Design the sheet for both ends of a twelve-tooth stator stack. Its neighbours in the middle of the stack are 0.5 mm sheets with 2 mm locating pegs at 56.8 mm radius on each tooth's centreline. Twenty-six end sheets go in a motor, half at each end: 520,000 a year.

Moulded caps push 6 mm into the slots. Their channels bear on the iron 5 mm either side of each tooth's centreline, from 41.5 to 54 mm from the axis. A 77.5 mm rotor turns inside with 0.75 mm of air all round. Outside, a frame bored to 121.8 mm is shrunk on, 0.2 mm tight. At one tooth a 4 mm pin stands 2 mm into the stack's rim.

Each tooth is wound with two 1 mm strands at once, but the slot mouths are only 1.55 mm wide, too narrow to wind them neatly through. The field alternates at up to 200 Hz.

An alternating field calls for thin electrical steel, and half a million sheets call for a progressive die: M400-50A, 0.5 mm, stamped. Thirteen sheets make 6.5 mm, just deeper than the caps reach.

The ring is 122 mm outside and 79 mm in the bore. Teeth are 10 mm wide, so the caps' channels lie directly on them. To let the winder in, the ring is cut into twelve segments that meet in tongue and groove. Eleven seams stay joined at the rim by a strip 0.7 mm thick outside a 1.2 mm hole, which bends as a hinge; the twelfth is open.

Half-sheared pegs, 2 mm across and 0.25 mm high, lock each sheet into the next inside the die. On every sheet, they would also lock each finished stack to the next one. So in one end sheet of each motor, the one whose pegs would stand out of the stack's end, the die punches twelve 2 mm holes right through instead: 20,000 sheets a year. The program draws that sheet with `last` set to True, and the other twenty-five with False. Small grooves at the rim, one behind each tooth but the notched one, keep weld seams below the frame's bore. The notch is 4.2 mm wide and 2.2 mm deep, so it runs over the pin without touching its end.

The model, in FreeCAD:

```python
"""End lamination. Its wider slots take the end caps' channels."""

import math
import FreeCAD as App
import Part
from FreeCAD import Vector

PIN_NOTCH = (4.2, 2.2)
TEETH = 12
STATOR_D, AIR_BORE = 122, 79
SHEET = 0.5
TOOTH_W, SHOE_TIP, SHOE_BACK, YOKE_AT, SLOT_MOUTH = 10, 39.6, 41.5, 54, 1.6  # of the end sheets, on which the end caps sit; SLOT_MOUTH is measured square to a tooth, which leaves 1.55 across the slot
HALF_PITCH = 180 / TEETH
SEAM_SLOPE = math.tan(math.radians(HALF_PITCH))
SEAM = [(54.7, 0), (56.6, 0), (57, 0.8), (57.9, 0.8), (58.3, 0), (59.5, 0)]  # tongue and groove
OPEN_SEAM = [(59.4, -0.6), (63, -0.6), (63, 0.6), (59.4, 0.6)]  # here the ring opens for winding
SEAM_GAP, HINGE_AT, HINGE_HOLE_D, WELD_GROOVE_R = 0.02, 59.7, 1.2, 1.5
INTERLOCK_AT, INTERLOCK_D, INTERLOCK_H = 56.8, 2, 0.25


def polar(length, angle):
    return (length * math.cos(math.radians(angle)), length * math.sin(math.radians(angle)))


def circle_of(diameter, count, start=0):
    return [polar(diameter / 2, start + 360 * k / count) for k in range(count)]


def corners_of(width, height):
    return [(a * width / 2, b * height / 2) for a, b in ((1, 1), (-1, 1), (-1, -1), (1, -1))]


def turned(point, angle):
    """A point (x, y, ...) turned about the origin."""
    cos, sin = polar(1, angle)
    return (point[0] * cos - point[1] * sin, point[0] * sin + point[1] * cos, *point[2:])


HINGES = circle_of(2 * HINGE_AT, TEETH, HALF_PITCH)[1:]
WELD_GROOVES = circle_of(STATOR_D, TEETH, 90)[1:]
NOTCH = [(x, STATOR_D / 2 + y, 0.3) for x, y in corners_of(PIN_NOTCH[0], 2 * PIN_NOTCH[1])]
INTERLOCKS = circle_of(2 * INTERLOCK_AT, TEETH)


def figure(points):
    """A closed figure through (x, y), or (x, y, radius) at a rounded corner."""
    corners = [Vector(p[0], p[1], 0) for p in points]
    bends = []  # start, middle and end of each corner's arc
    for i, corner in enumerate(corners):
        if len(points[i]) < 3:
            bends.append((corner, None, corner))
            continue
        radius = points[i][2]
        back = (corners[i - 1] - corner).normalize()
        ahead = (corners[(i + 1) % len(corners)] - corner).normalize()
        half = back.getAngle(ahead) / 2
        setback = radius / math.tan(half)
        inward = (back + ahead).normalize()
        middle = corner + inward * (radius / math.sin(half) - radius)
        bends.append((corner + back * setback, middle, corner + ahead * setback))
    edges = []
    for (start, middle, end), following in zip(bends, bends[1:] + bends[:1]):
        if middle is not None:
            edges.append(Part.Arc(start, middle, end).toShape())
        edges.append(Part.LineSegment(end, following[0]).toShape())
    return Part.Face(Part.Wire(edges))


def slot_outline(step):
    """One slot, about the seam between two teeth, which lies along x; shoe, tooth and yoke stand into it by step."""
    lip = lambda u: (u, u * SEAM_SLOPE - SLOT_MOUTH / 2)
    shoe, tooth, yoke = SHOE_BACK + step, TOOTH_W / 2 + step, YOKE_AT - step
    flank = [lip(AIR_BORE / 2 - 3), (*lip(SHOE_TIP), 0.3), (shoe, tooth, 0.4), (yoke, tooth, 0.4)]
    flank = [turned(point, -HALF_PITCH) for point in flank]
    return [*flank, (math.hypot(yoke, yoke * SEAM_SLOPE), 0), *[(x, -y, *radius) for x, y, *radius in flank[::-1]]]


def cylinders(points, radius, height, z=0):
    return [Part.makeCylinder(radius, height, Vector(x, y, z)) for x, y in points]


step = 0
last = False  # True for the one sheet in each motor whose pegs would stand out of the stack's end

cut = lambda line: figure([*[(r, y - SEAM_GAP / 2) for r, y in line], *[(r, y + SEAM_GAP / 2) for r, y in line[::-1]]])
slot, seam = figure(slot_outline(step)), cut(SEAM)
openings = []
for k in range(TEETH):
    angle = HALF_PITCH + 360 * k / TEETH
    openings += [face.rotated(Vector(0, 0, 0), Vector(0, 0, 1), angle) for face in (slot, seam)]
openings.append(figure(OPEN_SEAM).rotated(Vector(0, 0, 0), Vector(0, 0, 1), HALF_PITCH))
openings.append(figure(NOTCH))

tools = [face.extrude(Vector(0, 0, SHEET)) for face in openings]
tools += cylinders(HINGES, HINGE_HOLE_D / 2, SHEET)
tools += cylinders(WELD_GROOVES, WELD_GROOVE_R, SHEET)

lamination = Part.makeCylinder(STATOR_D / 2, SHEET).cut(Part.makeCylinder(AIR_BORE / 2, SHEET))
lamination = lamination.cut(tools).removeSplitter()

# Half-sheared pegs, by which the die stacks the sheets; the last sheet has holes instead, which part the stacks
if not last:
    lamination = lamination.fuse(cylinders(INTERLOCKS, INTERLOCK_D / 2, INTERLOCK_H, SHEET))
lamination = lamination.cut(cylinders(INTERLOCKS, INTERLOCK_D / 2, SHEET if last else INTERLOCK_H))

result = lamination.removeSplitter()
Part.show(result)
```
